- Carries the name and type on the side of a pneumatic gripper.
- It goes on a smooth, anodised aluminium cylinder, 65 mm in diameter.
- Free height on the cylinder, from the mounting face: a joint at 8, and the rounded lower end of a cover's seat at 26.75. The middle of the label is to be at 21.5.
- No load, but oil mist, coolant and wiping, at 5 to 60 °C.
- It should stay on without screws or holes in the cylinder.
- Two on each gripper: 1,000 a year.

With no holes allowed in the wall, a self-adhesive foil is the simple choice. PET stands oil and coolant, and at 0.3 mm it bends round the 65 mm cylinder by hand. It is die cut from foil.

The label is 20 mm long and 10 mm high. Centred at 21.5 mm, it ends at 26.5 mm, just below the cover's seat, and stays 8.5 mm above the joint. Its length wraps about 35° of the cylinder, so all of it can be read from one side.

The ends are full half circles. They leave no corners for a cloth to catch and lift.

The model, in build123d:

```python
"""Label. A foil label as it lies round the cylinder, facing +x.

The z axis is the cylinder's; z = 0 is the label's middle, 21.5 above the mounting face.
"""

import math
from build123d import *

BODY_D = 65
LABEL = (20, 10, 0.3)

length, height, foil = LABEL
r = BODY_D / 2
with BuildPart() as label:
    with BuildSketch(Plane.YZ):
        SlotOverall(2 * (r + foil / 2) * math.sin(length / 2 / (r + foil / 2)), height)
    extrude(amount=BODY_D)
    Cylinder(r + foil, 2 * height, mode=Mode.INTERSECT)
    Cylinder(r, 2 * height, mode=Mode.SUBTRACT)

result = label.part
```
